- In a cord-driven robot hand, each cord slides in a flexible liner. This part ends the liner at the digit's root and passes its thrust into printed nylon.
- The liner is a close-wound steel coil, 1.5 mm outside. Its PTFE lining, 1 mm outside, runs on through this part with a 0.6 mm cord inside.
- Thrust along the liner: up to 150 N, always in the same direction.
- The nylon behind it has a 1.2 mm hole for the cord. Neighbouring liners are as little as 3.9 mm apart, centre to centre.
- The liner must pull out by hand when a cord is changed.
- 800 a year.

The coil's bare end would bear on about 0.64 mm² of nylon round the cord's hole: 150/0.64 is over 200 MPa, and it would sink in. A face 3 mm across has 5.9 mm², which brings the pressure down to 25 MPa. A larger face would leave less than 0.9 mm of nylon between neighbours 3.9 mm apart.

Brass C360 turns, drills and parts quickly from bar, which suits 800 small pieces a year. On the socket's floor the coil presses with about 150/0.82 = 183 MPa, which would crush a plastic ferrule.

The socket is 1.6 mm across and 2 mm deep, so the 1.5 mm liner slides in and the cord's pull keeps it there. A 1.1 mm hole runs on through the last millimetre. The PTFE lining passes it, so the cord never rubs on metal.

CAD program (build123d, mm):

```python
"""Ferrule."""

import math
from build123d import *

LINING_HOLE = 1.1
LINER_HOLE = 1.6
FERRULE_D = 3
FERRULE_LENGTH = 3
FERRULE_SOCKET = 2
UP = (Align.CENTER, Align.CENTER, Align.MIN)
FAR = 60  # well past the ferrule's end


def tan(angle):
    return math.tan(math.radians(angle))


def face(points):
    area = sum(a[0] * b[1] - a[1] * b[0] for a, b in zip(points, (*points[1:], points[0])))
    return Face(Wire.make_polygon(points if area > 0 else points[::-1]))


def turned(outline):
    """An outline of radius and height, turned about z."""
    return Solid.revolve(Plane.XZ * face(outline), 360, Axis.Z)


def cut(*tools):
    add([solid for tool in tools for solid in tool.solids()], mode=Mode.SUBTRACT)


def liner_socket(mouth, depth):
    """A drilled socket that opens upward at mouth, and the lining's hole under it."""
    r, bore = LINER_HOLE / 2, LINING_HOLE / 2
    return turned([(0, mouth), (r, mouth), (r, mouth - depth), (bore, mouth - depth - (r - bore) / tan(59)), (bore, -FAR), (0, -FAR)])


with BuildPart() as part:
    Cylinder(FERRULE_D / 2, FERRULE_LENGTH, align=UP)
    cut(liner_socket(FERRULE_LENGTH, FERRULE_SOCKET))

result = part.part
```
